Design the insulating wall that stands in the air gap between the low-voltage and high-voltage coils of one phase in a dry 10 kV transformer.

- Datum: the core limb's axis at the coils' mid-height; y to the rear, z up. Both coils are oblong, with round ends centred at y = −45 and y = 70.
- The low-voltage coil's outside is at radius 145 mm, with a rear flat at y = 205; the high-voltage coil's bore is at radius 174. Both coils end at z = ±417.5.
- Four lower and four upper support blocks have grooves from radius 157.5 to 161.5. Their floors are at z = −425.5 and z = +427.5.
- The upper blocks are jacked down on the coils with 4 kN each. None of that may reach the barrier.
- Cooling air rises on both sides of it, and dust is blown out once a year.
- Tests on the high-voltage coil: 35 kV, and 75 kV impulse.
- Class F insulation.
- 900 a year, three to a transformer.

A solid wall in the gap stops a discharge from crossing 29 mm of air in one go. It is wound from glass insulation as one closed oblong shell, so it has no open seam from top to bottom.

The wall is 3 mm thick, from radius 158 to 161. That splits the gap into two equal ducts, 158 − 145 = 13 mm and 174 − 161 = 13 mm, so both coils get the same width of cooling air and there is the same room to blow dust out. Only at the rear flat is the inner duct wider.

At 851 mm high the barrier stands 8 mm past both coils at each end. A discharge between the coils' ends has to go round its edge. The same overhang drops into the blocks' grooves, which locate it with 0.5 mm on either side.

The grooves' floors are 853 mm apart. The barrier rests on the lower ones and has 2 mm of play at the top, so the jacks press only on the coils.

CAD program (CadQuery, mm):

```python
"""Barrier."""

import cadquery as cq

FRONT_C = -45
REAR_C = 70
COIL_H = 835
BARRIER_R, BARRIER_T = 158, 3
BARRIER_OVER = 8


def oblong(r):
    return (
        cq.Workplane("XY", origin=(0, (FRONT_C + REAR_C) / 2, -height / 2))
        .slot2D(REAR_C - FRONT_C + 2 * r, 2 * r, 90)
        .extrude(height)
    )


height = COIL_H + 2 * BARRIER_OVER
inside = oblong(BARRIER_R)
outside = oblong(BARRIER_R + BARRIER_T)

result = outside.cut(inside)
```
